Rear wall of a drawer that rides on two concealed runners. Sizes in mm; h is from the lower edge of the drawer's sides.
- Fits between the two sides, whose inner faces are 706 apart. At each end a cam bolt reaches 22.4 in at h = 76, for a cam centred 24 in, and 8 mm dowels reach 19 in at h = 44 and 108, all 8 behind this wall's front face. Cams are 15 across and 12 high.
- Bottom: 6 mm sheet, underside at h = 13, entering the front face 5.5 deep.
- Runners: a steel channel passes below at each end, up to h = 13. The runner's sheet asks for a way 35 wide from the side.
- Each runner has a tapered peg, just under 6 across and 8 long. It enters from the rear, 7 from the side at h = 24, and holds the drawer's rear end in place.
- Free height 140. A 2 mm wood strip is added to the upper edge.
- 6,000 a year.

The runners decide the lower corners. Each is cut out 35 wide and 17 high, which clears the channel by 4 mm. The inner corner has a 4 mm radius, because a router cuts it.

Just above each cut-out is the peg's hole, 6 mm across and 10 deep from the rear, so an 8 mm peg can't bottom. Four millimetres of board remain between hole and cut-out.

The wall is 16 mm oak-faced MDF, 706 x 131, and 133 high with its strip. The groove for the bottom, 6.4 wide and 6 deep, runs straight from end to end.

The cams sit in 15.2 mm bores, 24 from each end, and open to the rear. They can be turned from behind and don't show in the drawer. Each end is bored for one bolt and two dowels, which stop the joint from twisting. Lacquer finishes it.

The model, in CadQuery:

```python
"""Drawer back.

Origin: the middle of the front face, strip included, so h = y + 66.5. y points up and z to the drawer's front.
"""

import cadquery as cq

WIDTH = 1300
BOARD = 16
EDGING = 2
OVERHANG = 2  # of the top, all round
BAY = 500  # clear width of the open bay
GROOVE, GROOVE_PLAY = 6, 0.4  # depth, extra width
GRID = 32
DRAWER_H = 133
FLOOR_T, RECESS = 6, 13  # the drawer's bottom, and the room under it for a concealed runner
CUTOUT_W, CUTOUT_H, CUTOUT_R = 35, 17, 4  # the runner's way through the drawer's back
DRAWER_CAM = 76  # above the sides' lower edge, with a dowel over and under it
CAM_D = 15
CAM_PLAY = 0.2
CAM_BORE = 12.5
CAM_REACH = 24
EDGE_HOLE = 8
DOWEL_D = 8
EDGE_DEPTH = 20
RUNNER_ROOM = 21 - BOARD  # the drawer is 42 narrower inside than its opening
HOOK_D, HOOK_DEPTH, HOOK_X, HOOK_Z = 6, 10, 7, RECESS + 11  # the rear peg's hole, from the corner of the drawer's back
INNER_X = WIDTH / 2 - OVERHANG - BOARD
DIVIDER_X = BAY + BOARD / 2 - INNER_X
WALL_X = {1: DIVIDER_X + BOARD / 2, -1: INNER_X}  # the drawer bay's walls: 1 is left, -1 right
BOX_W = WALL_X[-1] - WALL_X[1] - 2 * RUNNER_ROOM
BOX_IN = BOX_W - 2 * BOARD
FLOOR_SLOT = FLOOR_T + GROOVE_PLAY
FLOOR_GROOVE = RECESS + FLOOR_SLOT / 2
CAM_Y = DRAWER_CAM - DRAWER_H / 2

# The board is cut square, and smaller by its edging.
back = (
    cq.Workplane("XY", origin=(0, -EDGING / 2, 0))
    .rect(BOX_IN, DRAWER_H - EDGING)
    .extrude(-BOARD)
)

floor_groove = (
    cq.Workplane("XY", origin=(0, FLOOR_GROOVE - DRAWER_H / 2, 0))
    .rect(BOX_IN, FLOOR_SLOT)
    .extrude(-GROOVE)
)

cutouts = (
    cq.Workplane("XY", origin=(0, -DRAWER_H / 2, 0))
    .rarray(BOX_IN, 1, 2, 1)
    .rect(2 * CUTOUT_W, 2 * CUTOUT_H)
    .extrude(-BOARD)
    .edges("|Z")
    .fillet(CUTOUT_R)
)

# Holes for the cam, cam bolt, dowels and rear peg at the left end
end = cq.Workplane("YZ", origin=(-BOX_IN / 2, CAM_Y, -BOARD / 2))
rear = cq.Workplane("XY", origin=(-BOX_IN / 2, 0, -BOARD))
cam = rear.center(CAM_REACH, CAM_Y).circle((CAM_D + CAM_PLAY) / 2).extrude(CAM_BORE)
bolt = end.circle(EDGE_HOLE / 2).extrude(CAM_REACH)
dowels = end.pushPoints([(-GRID, 0), (GRID, 0)]).circle(DOWEL_D / 2).extrude(EDGE_DEPTH)
hook = rear.center(HOOK_X, HOOK_Z - DRAWER_H / 2).circle(HOOK_D / 2).extrude(HOOK_DEPTH)
holes = cam.union(bolt).union(dowels).union(hook)

result = (
    back.cut(floor_groove)
    .cut(cutouts)
    .cut(holes)
    .cut(holes.mirror("YZ"))
)
```
